In a firm grip a child's hand pulls down with 50 N on the band that ties it into a prosthetic palm shell, so the band must be fixed under the shell's roof and close beneath the palm, by the other hand alone. Taking the roof's middle as datum, the cavity is 70 mm wide with 24 mm shoulder radii, and four M3 screws with 9 mm washers enter the shoulders 35° round from the top, at 29 and 54 mm ahead of the wrist axis, with the cavity straight between 18 and 69 mm. The palm is 25 mm thick under 5 mm of foam, but thicknesses from 22 to 30 mm must fit, the skin sweats, and 30 bands are needed a year.

The band has to adjust without a buckle, so it is double-sided hook-and-loop, 1.5 mm thick, with the loops toward the skin. The 51 mm width fills the straight part of the cavity.

A single length of about 220 mm is screwed up at its middle, and both ends hang free until the hand is in. Four 3.4 mm holes take the screws, and the washers spread their grip on the weave. If the front pair carries everything, that is 25 N a screw.

The ends lap 44 mm under a 25 mm palm. Each millimetre of thickness uses 2 mm of lap, so 24 mm remains at 35 mm thick and 54 mm at 20 mm. At 25 mm thick, 25 N a side on 44 × 51 mm is 0.011 MPa of shear.

The part in FreeCAD (millimetres):

```python
"""Palm strap, as it is closed on the hand. The origin lies on the wrist axis, 17 mm below the level of the cavity's roof;
x runs toward the thumb, y toward the fingertips and z out of the back of the hand."""

import math

import FreeCAD as App
import Part
from FreeCAD import Vector

ROOM_HALF = 35
ROOM_ROOF = 17
ROOM_R = 24
ROOM_BACK = 18
STRAP_SCREW_Y = (29, 54)
STRAP_SCREW_RISE = 55
M3_CLEAR = 3.4
PALM_FOAM = 5
TAPE = 1.5
TAPE_WIDTH = 51
TAPE_LAYER = TAPE + 0.1
HAND_THICK = 25
PALM_LAP = 44

SIDES = (1, -1)


def strap_seat(side, y):
    """Where a screw's axis meets the strap's outer face, and the direction out of it."""
    rise = math.radians(STRAP_SCREW_RISE)
    out = Vector(side * math.cos(rise), 0, math.sin(rise))
    return Vector(side * (ROOM_HALF - ROOM_R), y, ROOM_ROOF - ROOM_R) + out * ROOM_R, out


STRAP_SEATS = [strap_seat(side, y) for side in SIDES for y in STRAP_SCREW_Y]


def palm_strap_end(layer):
    """From the roof down one side of the hand and on under it, where it is that layer of the lap."""
    roof, side = ROOM_ROOF - TAPE / 2, ROOM_HALF - TAPE / 2
    drop = ROOM_ROOF - TAPE - PALM_FOAM - HAND_THICK - TAPE / 2 - layer * TAPE_LAYER
    return [(0, roof, 0), (side, roof, ROOM_R - TAPE / 2), (side, drop, 6 + layer * TAPE_LAYER), (-PALM_LAP / 2, drop, 0)]


PALM_STRAP_ENDS = [palm_strap_end(layer) for layer in (0, 1)]  # it closes on a hand from 20 to 35 mm thick


def sheet_side(line, out):
    """The edges of a sheet's face that lies that far outside its middle line, and their two end points."""
    (x0, roof, _), (side, _, roof_r), (_, drop, drop_r), (x1, _, _) = line
    y = ROOM_BACK
    start, end = Vector(x0, y, roof + out), Vector(x1, y, drop - out)
    roof_centre = Vector(side - roof_r, y, roof - roof_r)
    drop_centre = Vector(side - drop_r, y, drop + drop_r)
    r1, r2 = roof_r + out, drop_r + out
    diagonal = math.sqrt(0.5)

    a = roof_centre + Vector(0, 0, r1)
    b = roof_centre + Vector(r1, 0, 0)
    c = drop_centre + Vector(r2, 0, 0)
    d = drop_centre + Vector(0, 0, -r2)
    curves = [
        Part.LineSegment(start, a),
        Part.Arc(a, roof_centre + Vector(r1 * diagonal, 0, r1 * diagonal), b),
        Part.LineSegment(b, c),
        Part.Arc(c, drop_centre + Vector(r2 * diagonal, 0, -r2 * diagonal), d),
        Part.LineSegment(d, end),
    ]
    return [curve.toShape() for curve in curves], start, end


def sheet_run(line, thickness):
    """A strip of sheet along one middle line, on the thumb's side."""
    outer, outer_start, outer_end = sheet_side(line, thickness / 2)
    inner, inner_start, inner_end = sheet_side(line, -thickness / 2)
    edges = outer + [Part.makeLine(outer_end, inner_end)] + inner[::-1] + [Part.makeLine(inner_start, outer_start)]
    return Part.Face(Part.Wire(edges)).extrude(Vector(0, TAPE_WIDTH, 0))


# The second end lies on the other side
thumb_end, other_end = [sheet_run(line, TAPE) for line in PALM_STRAP_ENDS]
other_end = other_end.mirror(Vector(0, 0, 0), Vector(1, 0, 0))
strap = thumb_end.fuse(other_end).removeSplitter()

holes = [Part.makeCylinder(M3_CLEAR / 2, 3 * TAPE, seat - out * (1.5 * TAPE), out) for seat, out in STRAP_SEATS]
strap = strap.cut(holes)

result = strap
Part.show(result)
```
